Each stator tooth needs a former for its coil: 80 turns of 0.25 mm enamelled wire over a 0.13 mm film liner. Twelve per motor make 240,000 a year.

Radii are from the motor's axis. The tooth is 2.8 mm wide, runs from 10.3 to 16.5 mm, and is 38.5 mm long; the former slides on from outside. The next tooth stands at 30°, with a film between the coils. A yoke ring is then pushed on from the front: its flats lie at 16.0 mm, its notches are 3.1 mm wide, and it must end flush with the teeth's rear. The housing's bore has a radius of 18 mm.

Along the axis there are 3.9 mm free before the stack. Behind it, 4.3 mm away, lies a circuit board with two 0.9 mm holes per tooth, at 16 mm out and 1.9 mm to each side. Both wire ends must reach it on 0.6 mm pins, whose barbs stand 0.05 mm proud. The winding runs at 100 °C on 200 V, and is cast in resin.

Slot width is what the coil lacks. Beside the tooth there are only 1.3 mm for film and wire at the inner flange and 2.4 mm at the outer one, so a moulded wall of 0.5 mm would cost a fifth or more. I leave the long sides open and let the film insulate there. What remains is two flanges of 0.8 mm on two end blocks, with 4 mm between them for the wire.

Glass-filled PBT, flame-retardant, stands the heat and holds pressed-in pins. The tunnel is 0.4 mm longer than the stack, and widens inward so that its slide can leave.

At the rear, a terminal block stops the yoke flush with the teeth, provided that the stack bears on the tunnel's rear end. Left free, the former could give way by the tunnel's 0.4 mm, and the yoke with it; so the formers are backed at the rear, and the stack is held down on them, while the yoke goes on. The terminal block has two pin holes, 2.3 mm deep, and a 1.2 mm slot through which both wire ends pass. A 1 mm stand-off carries the board. At the front, a ramped nose narrows to 1.9 mm and leads the yoke's notch onto the tooth.

CAD program (build123d, mm):

```python
"""Bobbin. Two flanges on two end blocks; the long sides are open, and only the thin liner takes room from the copper there."""

import math
from build123d import *

LEAD_IN = 0.3
DRAFT = 1
LOW_DRAFT = 0.6
SLOTS = 12
SHEET_T = 0.35
SHEETS = 110
CORE_L = SHEETS * SHEET_T
TOOTH_W = 2.8
TOOTH_ROOT, YOKE_FLAT, TOOTH_TIP = 10.3, 16, 16.5
SLOT_SLOPE = math.tan(math.pi / SLOTS)
BOBBIN_WALL, BOBBIN_PLAY, STACK_PLAY, OVERHANG = 0.8, 0.1, 0.2, 3.5
BOBBIN_OUT = YOKE_FLAT - BOBBIN_PLAY
BOBBIN_L, TUNNEL_L = CORE_L + 2 * OVERHANG, CORE_L + 2 * STACK_PLAY
BARREL_W, BARREL_L, BARREL_R = TOOTH_W + 2 * BOBBIN_PLAY, TUNNEL_L + 2 * BOBBIN_WALL, 0.7
NOSE_TIP_W, NOSE_RAMP = 1.4, 2.4
TERMINAL_W, TERMINAL_OUT, WIRE_SLOT = 6, 17.1, 1.2
PIN_D = 0.6
PIN_DEPTH = 2.3
PIN_POINTS = [(16, -1.9), (16, 1.9)]  # for the start and the finish of the wire
STANDOFF_W = 2
STANDOFF_H = 1
COIL_IN, COIL_OUT = TOOTH_ROOT + BOBBIN_WALL, BOBBIN_OUT - BOBBIN_WALL
COIL_GAP = 0.14
UPRIGHT = (Align.CENTER, Align.CENTER, Align.MIN)
OUTWARD = (Align.MIN, Align.CENTER)


def level(z):
    return Plane.XY.offset(z)


def circles(points, d, z):
    with BuildSketch(level(z)) as pattern:
        with Locations(*points):
            Circle(d / 2)
    return pattern.sketch


def oblong(plane, centre, width, length, radius):
    with BuildSketch(plane) as shape:
        with Locations(centre):
            RectangleRounded(width, length, radius)
    return shape.sketch


def drafted(sketch, amount, angle):
    """An extrusion that narrows by the draft angle as it leaves its sketch."""
    solids = []
    for face in sketch.faces():
        way = face.normal_at() * math.copysign(1, amount)
        with BuildPart() as prism:
            extrude(face, amount)
            draft([f for f in prism.faces() if abs(f.normal_at().dot(way)) < 0.5], Plane(face.center(), z_dir=way), angle)
        solids += prism.solids()
    return solids


def slot_room(x):
    """From a tooth's middle to the phase separator, at x along the tooth."""
    return x * SLOT_SLOPE - COIL_GAP


def round_barrel(x, out):
    """The outline that runs round a bobbin's barrel at the distance out."""
    with BuildSketch(Plane.YZ.offset(x)) as outline:
        RectangleRounded(BARREL_W + 2 * out, BARREL_L + 2 * out, BARREL_R + out)
    return outline.sketch


def bobbin_tunnel():
    with BuildSketch(Plane.YZ.offset(BOBBIN_OUT)) as mouth:
        Rectangle(BARREL_W + 0.02, TUNNEL_L)
    return drafted(mouth.sketch, TOOTH_ROOT - BOBBIN_OUT, -LOW_DRAFT)


def wire_slot():
    """Both ends of the wire pass the outer flange here, on their way to the pins."""
    with BuildSketch(level(BARREL_L / 2)) as floor:
        with Locations((COIL_OUT, 0)):
            Rectangle(TERMINAL_OUT - COIL_OUT, WIRE_SLOT, align=OUTWARD)
    return drafted(floor.sketch, (BOBBIN_L - BARREL_L) / 2, -DRAFT)


def pin_holes():
    with BuildPart() as holes:
        extrude(circles(PIN_POINTS, PIN_D, BOBBIN_L / 2), -PIN_DEPTH)
    return holes.solids()


def bobbin_blank():
    end = BOBBIN_L / 2
    with BuildPart() as blank:
        extrude(round_barrel(COIL_IN, 0), COIL_OUT - COIL_IN)
        for x in (TOOTH_ROOT, COIL_OUT):
            extrude(oblong(Plane.YZ.offset(x), (0, 0), 2 * slot_room(x), BOBBIN_L, 1.5), BOBBIN_WALL)
        # at the rear, the terminal block and a stand-off for the connection board
        with Locations(((COIL_OUT + TERMINAL_OUT) / 2, 0, TUNNEL_L / 2)):
            Box(TERMINAL_OUT - COIL_OUT, TERMINAL_W, end - TUNNEL_L / 2, align=UPRIGHT)
        add(wire_slot(), mode=Mode.SUBTRACT)
        with Locations((TOOTH_ROOT + BOBBIN_WALL / 2, 0, end)):
            Box(BOBBIN_WALL, STANDOFF_W, STANDOFF_H, align=UPRIGHT)
        # at the front, a ramped nose centres and clocks the yoke, and leads its notch onto the tooth
        side = [(NOSE_TIP_W / 2, -end), (BARREL_W / 2, NOSE_RAMP - end), (BARREL_W / 2, -TUNNEL_L / 2)]
        with BuildSketch(Plane.YZ.offset(BOBBIN_OUT)):
            Polygon(*side, *[(-y, z) for y, z in side[::-1]], align=None)
        extrude(amount=TOOTH_TIP - BOBBIN_OUT)
        with BuildSketch(Plane.XZ):
            Polygon((BOBBIN_OUT - LEAD_IN, -end), (TOOTH_TIP, -end), (TOOTH_TIP, NOSE_RAMP - end), align=None)
        extrude(amount=TERMINAL_W, both=True, mode=Mode.SUBTRACT)
    return blank.part


with BuildPart() as bobbin:
    add(bobbin_blank())
    add(bobbin_tunnel(), mode=Mode.SUBTRACT)
    add(pin_holes(), mode=Mode.SUBTRACT)

result = bobbin.part
```
